In a toy's gearbox, a single-start nylon worm of 5 mm pitch diameter and 1.57 mm lead must turn a second gear with 26 teeth of module 0.5 (profile shift -0.25) by way of the piece wanted here, which turns at 500 rpm on a fixed 2 mm steel pin. Taking the pin's axis at the height of the worm's axis as datum, the worm lies 7.5 mm to one side; the 26-tooth gear's axis is 9.5 mm away and its teeth stand from 1.75 to 4.25 mm up, while the case's floors are 4.5 mm above and below. It carries 0.02 N m at most, greased, and a year's supply is 400,000.

Two meshes on one pin call for one compound gear. At 7.5 mm from a 5 mm worm the wheel's pitch diameter is 10 mm, or 20 teeth of module 0.5. At 9.5 mm from a 26-tooth gear the pinion has 12 teeth, with a profile shift of +0.25 that thickens their roots and matches the mating gear's shift.

Acetal runs on steel and nylon with little friction and moulds to size. The wheel's teeth are straight, so the mould opens without turning. They touch the worm over a short width only, but the load there is just 0.02 / 0.005 = 4 N.

The wheel is 2.6 mm wide, centred on the worm. The pinion runs on to 4.25 mm and a plain 4.6 mm hub goes as far the other way. This long bore, 2.15 mm wide, keeps the gear upright, with 0.25 mm of end play at each floor.

CAD program (CadQuery, mm):

```python
"""Worm wheel."""

import math
import cadquery as cq

DRAFT = 1
LEAD_IN = 0.3
PIN_FREE = 2.2
MODULE, BACKLASH, SHIFT = 0.5, 0.1, 0.25
WORM_WHEEL_TEETH = 20
PINION_TEETH = 12
GEAR_FACE = 2.6
GEAR_HALF = 4.25
GEAR_HUB_D = 4.6


def polar(radius, angle):
    return radius * math.cos(math.radians(angle)), radius * math.sin(math.radians(angle))


def gear(teeth, shift, z):
    """The outline of an involute spur gear of 20 degrees, with a tooth on +x."""
    pitch, pressure = MODULE * teeth / 2, math.radians(20)
    base, tip, root = pitch * math.cos(pressure), pitch + MODULE * (1 + shift), pitch - MODULE * (1.25 - shift)

    def involute(r):
        a = math.acos(min(base / r, 1))
        return math.tan(a) - a

    def half(r):
        return math.degrees(
            (math.pi / 2 + 2 * shift * math.tan(pressure) - BACKLASH / MODULE) / teeth + involute(pitch) - involute(r)
        )

    def at(k, r, way):
        return polar(r, 360 * k / teeth + way * half(r))

    middle = (max(root, base) + tip) / 2
    outline = cq.Workplane("XY", origin=(0, 0, z)).moveTo(*at(0, root, -1))
    for k in range(teeth):
        if k:
            outline = outline.lineTo(*at(k, root, -1))
        outline = (
            outline.threePointArc(at(k, middle, -1), at(k, tip, -1))
            .lineTo(*at(k, tip, 1))
            .threePointArc(at(k, middle, 1), at(k, root, 1))
        )
    return outline.close()


wheel_teeth = WORM_WHEEL_TEETH
wheel_shift = 0
wheel_z = (-GEAR_FACE / 2, GEAR_FACE / 2)
pinion_z = (GEAR_FACE / 2, GEAR_HALF)
hub_z = (-GEAR_HALF, -1)
bore_d = PIN_FREE - 0.05

hub_r = GEAR_HUB_D / 2
hub_end_r = hub_r - (hub_z[1] - hub_z[0]) * math.tan(math.radians(DRAFT))
hub = (
    cq.Workplane("XZ")
    .polyline([(0, hub_z[0]), (hub_end_r, hub_z[0]), (hub_r, hub_z[1]), (0, hub_z[1])])
    .close()
    .revolve(360, (0, 0), (0, 1))
)
pinion = gear(PINION_TEETH, SHIFT, pinion_z[0]).extrude(pinion_z[1] - pinion_z[0])
bore = cq.Workplane("XY", origin=(0, 0, -5)).circle(bore_d / 2).extrude(10)

wheel = (
    gear(wheel_teeth, wheel_shift, wheel_z[0])
    .extrude(wheel_z[1] - wheel_z[0])
    .union(pinion)
    .union(hub)
    .cut(bore)
)

# The chamfer at the mouth of the bore
wheel = (
    wheel.faces("<Z")
    .edges(cq.selectors.RadiusNthSelector(0))
    .chamfer((PIN_FREE - bore_d) / 2 + LEAD_IN)
)

result = wheel
```
